Each end of a spinning wheel's bobbin needs a disc that keeps the yarn on a 32 mm core. The two discs stand 203 mm apart, and the bobbin must hold at least 4 litres, filled no closer than 10 mm to the rim.

From the bobbin's axis: the disc is centred on a 42 mm boss, lies against a 60 mm collar, and is held by three 2.2 mm screws on a 26 mm radius. Moving guides pass at a radius of 108. A hand may lean on the rim from above with 100 N. The bobbin turns at up to about 1,000 rpm, and a light brake has to stop it, so weight near the rim is unwelcome. Room air goes from dry to damp with the seasons, and the disc should stay flat. 600 a year, from a woodworking shop.

The volume decides the diameter. At 200 mm, filled to 180, the bobbin holds 5.0 litres; a 180 mm disc would hold 3.9 and fall short. At 200 the rim is still 8 mm clear of the passing guides.

Thin birch plywood keeps the rim light. At 4 mm the disc weighs about 80 g, where aluminium of the same thickness would weigh four times as much and be slower to stop. It is also what a woodworking shop cuts every day. A hand's 100 N presses it on the 42 mm boss with only 0.6 MPa.

The bore is 42.2 mm, an easy fit on the boss, and three 2.4 mm holes pass the screws. The router cuts bore and rim in one set-up, so the rim runs true to the boss. Both faces are varnished alike, because a disc sealed on one side only would warp as the air's dampness changes.

CAD program (OpenSCAD, mm):

```openscad
// Flange.

$fn = 96;

FIT = 0.2;
FLANGE_D = 200;
FLANGE_T = 4;
HUB_D = 42;
HUB_SCREW_R = 26;
HUB_CLEAR_D = 2.4;
HUB_SCREWS = [for (a = [0, 120, 240]) HUB_SCREW_R * [sin(a), cos(a)]];

linear_extrude(FLANGE_T)
    difference() {
        circle(d = FLANGE_D, $fn = 360);
        circle(d = HUB_D + FIT, $fn = 180);
        for (p = HUB_SCREWS)
            translate(p) circle(d = HUB_CLEAR_D);
    }
```
